Design the spacer that holds a robot's plastic outer shell above its steel deck. The deck's top and the underside of the shell's stiffening rib are 76 mm apart. Below, an M6 screw comes up through an 8 mm hole in the deck; above, another comes down through a 10 mm steel sleeve in the rib, and both are on the spacer's axis. The larger shell section weighs about 20 kg and stands on eight spacers. Allow a 3 g knock, which puts about 75 N sideways on the top of each. Drips can reach it. Each robot has eleven, 550 a year.

A plain round post with a thread in each end meets all of this. I saw it from 16 mm aluminium bar, 76 mm long, and tap both ends in a jig. At 550 a year that is cheaper than a turned shape, and nothing here needs one.

The diameter covers the 8 mm hole in the deck with a 4 mm ring of contact all round, and gives the 10 mm sleeve a full seat. The knock bends the foot with 75 N × 76 mm = 5.7 N m, about 14 MPa in the bar.

The M6 threads are 14 mm deep, more than two diameters, because aluminium threads are weaker than the screws. They are blind, and some 39 mm of solid bar stays between them. The post is anodised black against damp.

CAD program (build123d, mm):

```python
"""Shell post."""

from types import SimpleNamespace
from build123d import *

SHELL_RIB_Z = 380
POST_D = 16
FRAME_TOP, DECK_T = 300, 4
DECK_TOP = FRAME_TOP + DECK_T
CENTRED_UP = (Align.CENTER, Align.CENTER, Align.MIN)
PITCH = {3: 0.5, 4: 0.7, 5: 0.8, 6: 1, 8: 1.25, 10: 1.5, 20: 1.5, 22: 1.5}


def hole(at, way, d, depth, tap=False, sink=0, flat=False):
    """A hole that enters at a point and runs along way. A tapped one is drawn at the thread's size; if blind, its tap drill goes three pitches on."""
    return SimpleNamespace(at=Vector(at), way=Vector(way).normalized(), d=d, depth=depth, tap=tap, sink=sink, flat=flat)


def drill(holes):
    """Takes these holes out of the piece that is being built."""
    cutters = []
    for h in holes:
        r = h.d / 2
        top = [(0, -12), (h.sink / 2 + 0.4, -12), (h.sink / 2 + 0.4, -0.4), (r, h.sink / 2 - r)] if h.sink else [(0, -3), (r, -3)]
        core, further = r - PITCH.get(h.d, 0) / 2, h.depth + 3 * PITCH.get(h.d, 0)
        end = [(r, h.depth), (core, h.depth), (core, further), (0, further + 0.6 * core)] if h.tap == "blind" else [(r, h.depth), (0, h.depth)]
        section = Face(Wire.make_polygon([(u, 0, v) for u, v in top + end]))
        cutters.append(Plane(h.at, z_dir=h.way).location * Solid.revolve(section, 360, Axis.Z))
    add(cutters, mode=Mode.SUBTRACT)


POST_H = SHELL_RIB_Z - DECK_TOP
POST_HOLES = [hole((0, 0, POST_H), (0, 0, -1), 6, 14, tap="blind"), hole((0, 0, 0), (0, 0, 1), 6, 14, tap="blind")]

with BuildPart() as post:
    Cylinder(POST_D / 2, POST_H, align=CENTRED_UP)
    drill(POST_HOLES)

result = post.part
```
